Outer shell of a toy dog's right foreleg. With an inner shell it forms a hollow leg that swings at the shoulder and rolls on the floor.

Datum: the shoulder axis, at the plane where the shells meet.
- Inner shell: same outline, about 86 mm tall and 35 mm across the shoulder. It has 4.75 mm sockets, 1 mm deep, with 2.3 x 8 mm thread-forming screws coming outward through their 1.5 mm floors. One lies 11.5 forward and 63 down, its floor 4.4 mm inward; the other 2 forward and 22 down, its floor 3 mm inward.
- Roller: 24 mm across, 6 mm wide, bore 5.2 mm, centred on the meeting plane at the first socket.
- Shoulder hub: its 8 mm screw, head 4.4 mm, comes from outside and clamps this shell on the inner one, 6.3 mm inward. A soft plug, 6.5 mm across and 2.5 mm thick, hides it.
- Load: 11 N upward at the roller.
- Room: 28 mm outward.
- 100,000 a year.

The shell is the dog's visible leg, the roller's axle and the seat of the hub's screw at once. Moulded ABS gives all three in one piece. It parts at the meeting plane, so every boss lies in the pull. The wall is 2.3 mm.

The roller runs on a 4.6 mm boss that stands 4.4 mm past the meeting plane into the inner shell's socket, so it is held at both ends. Even as a cantilever, 11 N at 3.3 mm from its root gives only about 4 MPa. A 7 mm shoulder, 0.3 mm from the roller's side, keeps it off the shell, and the pocket round it is 25.2 mm across at its floor. The pocket's sides have 3° of draft, because cavity and core shut on each other there.

A second 4.6 mm boss takes the other screw. At the shoulder, a 7.6 mm tube reaches in to the inner shell, with a 5 mm well for the screw's head. The well opens into a 6.2 mm recess, which squeezes the plug by 0.3 mm.

The part in CadQuery (millimetres):

```python
"""Front leg outer right.

The origin is on the floor, below the shoulder axis and midway between the dog's sides. The dog looks along -x, its right is +y, and z is up.
The datum, on the shoulder axis at the plane where the shells meet, is thus at (0, 47, 75). The shell is drawn for the left leg, at -y, and mirrored at the end.
"""

import math
import cadquery as cq

SHOULDER = (0, 75)
ROLLER, ROLLER_W = (-11.5, 12), 6
WHEEL_D = 24
FRONT_SEAM, HIND_SEAM = -47, -49  # y of the legs' parting planes
FLANK, LEG_GAP = 32.5, 0.7  # half the torso's width where the legs sweep it, and their clearance
WALL = 2.3
DRAFT = 0.6
WINDOW_DRAFT = 3
TAPER = math.tan(math.radians(DRAFT))
FRONT_LEG = [(1, (-1.5, FRONT_SEAM, 74), (17.5, (8.5, 15), 17.5), 0, 2.2), (14, (-2.5, FRONT_SEAM, 56.5), (12.5, (7.5, 11), 25), -11, 2.3),
             (14, (-3.5, FRONT_SEAM, 25), (9.5, (9.5, 9.5), 18), -3, 2.3), (18, (-15, FRONT_SEAM, 17.8), (13, (16, 13.5), 9.3), 3, 2.7)]
FRONT_TOE = ((-19.5, FRONT_SEAM, 18.4), (10.4, 6.6, 10.3), 3, 2.5)
FRONT_SPINE = [(-1, FRONT_SEAM, 74), (-2, FRONT_SEAM, 42), (-10, FRONT_SEAM, 19)]


def egg(centre, radii, lean=0, n=2):
    """Distance from an egg; n = 2 is an ellipsoid, 3 is full in the corners."""
    (x, y, z), (rx, ry, rz) = centre, radii
    outer, inner = ry if isinstance(ry, tuple) else (ry, ry)
    sl, cl = math.sin(math.radians(lean)), math.cos(math.radians(lean))

    def distance(px, py, pz):
        a, b, h = px - x, py - y, pz - z
        wide = inner if b > 0 else outer
        a, b, h = abs(cl * a + sl * h) / rx + 1e-9, abs(b) / wide, abs(cl * h - sl * a) / rz
        p, q, r = a ** (n - 1), b ** (n - 1), h ** (n - 1)
        k = (p * a + q * b + r * h) ** (1 / n)
        return (k - 1) * k ** (n - 1) / math.hypot(p / rx, q / wide, r / rz)
    return distance


def blend(a, b, k):
    """The nearer of two distances, with a fillet about k wide."""
    return min(a, b) - max(k - abs(a - b), 0) ** 3 / (6 * k * k)


def clay(rows, flat):
    """Distance from blended eggs; flat = (y, blend) planes them off at that distance from the middle."""
    eggs = [(row[0], egg(*row[1:])) for row in rows]

    def distance(x, y, z):
        d = 1e3
        for k, one in eggs:
            d = blend(d, one(x, y, z), k)
        return -blend(-d, math.copysign(1, flat[0]) * (abs(flat[0]) - abs(y)), flat[1])
    return distance


def reach(form, start, way):
    """Where a ray from inside the clay leaves it."""
    at = lambda t: [a + t * b for a, b in zip(start, way)]
    near, inside, far = 0, -1, 1
    while (outside := form(*at(far))) < 0:
        near, inside, far = far, outside, far + min(max(0.7, -0.8 * outside), 8)
    for _ in range(5):
        t = near - inside * (far - near) / (outside - inside)
        if (d := form(*at(t))) < 0:
            near, inside = t, d
        else:
            far, outside = t, d
    return tuple(at(t))


Y = cq.Vector(0, 1, 0)


def half(form, spine, inset=0, across=24, step=None, past=0):
    """The clay on the outer side of its parting plane, lofted through sections along its spine.
    inset gives the room inside a wall, and past lets it run on beyond the plane."""
    pull = -Y
    path = cq.Edge.makeBezier([cq.Vector(*p) - pull * (past + 1.5) for p in spine])
    x0, seam, z0 = spine[0]

    def drafted(x, y, z):
        h = seam - y
        return form(x, min(y, seam), z) + inset + (0.1 * math.tanh(h / 4) if h > 0 else 0.025 * h)
    cap, middle = across // 2, math.ceil(path.Length() / (step or 100 / across))
    stations = [(0, k / cap - 1) for k in range(cap)] + [(k / middle, 0) for k in range(middle + 1)] + [(1, (k + 1) / cap) for k in range(cap)]
    sections = []
    for u, a in stations:
        start, along = path.positionAt(u).toTuple(), path.tangentAt(u)
        aside, points = pull.cross(along), []
        for b in (2 * j / across - 1 for j in range(across + 1)):
            e, f = a * math.sqrt(1 - b * b / 2), b * math.sqrt(1 - a * a / 2)
            r = math.hypot(e, f) + 1e-12
            out, up = math.sin(r * math.pi / 2) / r, math.cos(r * math.pi / 2)
            way = (along * e + aside * f) * out + pull * up
            points.append(cq.Vector(*reach(drafted, start, way.toTuple())))
        sections.append(points)
    skin = cq.Face.makeSplineApprox(sections, tol=0.12 if inset else 0.04, minDeg=3)
    block = cq.Workplane("XZ", origin=(x0, seam + past, z0)).box(400, 400, 100, centered=(True, True, False))
    return cq.Workplane(obj=min(block.val().split(skin).Solids(), key=lambda s: len(s.Faces())))


LEG_FLAT = (-FLANK - LEG_GAP, 2)
front_form = clay(FRONT_LEG, LEG_FLAT)


def side(xz, y=0):
    return cq.Vector(xz[0], y, xz[1])


def peg(at, way, d, length, draft=DRAFT):
    """Round, d across at its start, and growing by the draft along its way."""
    far = d + 2 * length * math.tan(math.radians(draft))
    solid = cq.Solid.makeCone(d / 2, far / 2, length, at, way) if draft else cq.Solid.makeCylinder(d / 2, length, at, way)
    return cq.Workplane(obj=solid)


PILOT = 1.85
CLEAR = 2.5
WELL = 5
BOSS = 4.6
TUBE = 7.6
SPIGOT, WELL_FLOOR = 1, 1.5
CAP_D = 6.2
CAP_THICK = 2.5


def pilot_hole(at, way, depth):
    return peg(at - way, way, PILOT + 2 * TAPER, depth + 1, -DRAFT)


def screw_boss(at, way, depth):
    """A boss that stands in a shell from at along way, and its pilot hole."""
    return peg(at, way, BOSS, 45), pilot_hole(at, way, depth)


def screw_well(at, way):
    """The tube that meets a boss's end at at, with the well for the screw's head; way leads out of the shell."""
    holes = [peg(at + way * WELL_FLOOR, way, WELL, 45), peg(at - way, way, CLEAR, 4, 0)]
    return peg(at, way, TUBE, 45), holes


def proud(solid):
    """The part of a boss that stands past the parting plane."""
    beyond = cq.Workplane(origin=(0, FRONT_SEAM, SHOULDER[1])).box(300, 300, 300, centered=(True, False, True))
    return solid.intersect(beyond)


HUB_END = 39.2
FRONT_SCREW = (-2, 53)


def cap_seat(axis):
    """The floor of the recess in which a cap hides the hub's screw."""
    return cq.Vector(*reach(front_form, side(axis, HIND_SEAM).toTuple(), (0, -1, 0))) + Y * CAP_THICK


ROLLER_MEET = FRONT_SEAM + ROLLER_W / 2 + 0.4 + SPIGOT
FRONT_MEET = FRONT_SEAM + 2 + SPIGOT
LEG_SEAT = -HUB_END - WELL_FLOOR


def make_front_leg_outer_left():
    tube, well = screw_well(side(SHOULDER, LEG_SEAT), -Y)
    axle, axle_pilot = screw_boss(side(ROLLER, ROLLER_MEET), -Y, 14)
    boss, pilot = screw_boss(side(FRONT_SCREW, FRONT_MEET), -Y, 9)

    toe_x, toe_y, toe_z = FRONT_TOE[0]
    toe = half(egg(*FRONT_TOE), [(toe_x, toe_y, toe_z + k) for k in (-1, 1)])
    leg = half(front_form, FRONT_SPINE, 0, 40, 1.5).union(toe)

    roller_slot = peg(side(ROLLER, FRONT_SEAM - ROLLER_W / 2 - 0.5), Y, WHEEL_D + 1.2, ROLLER_W / 2 + 1.5, WINDOW_DRAFT)
    room = half(front_form, FRONT_SPINE, WALL, 28, 2, 1).union(roller_slot)
    for post in (tube, axle, boss, peg(side(ROLLER, FRONT_SEAM - ROLLER_W / 2 - 0.3), -Y, 7, 20)):
        room = room.cut(post)
    leg = leg.cut(room)

    for post in (tube, axle, boss):
        leg = leg.union(proud(post))
    for hole in (*well, axle_pilot, pilot, peg(cap_seat(SHOULDER), -Y, CAP_D, 4, 0)):
        leg = leg.cut(hole)
    return leg


result = make_front_leg_outer_left().mirror("XZ")
```
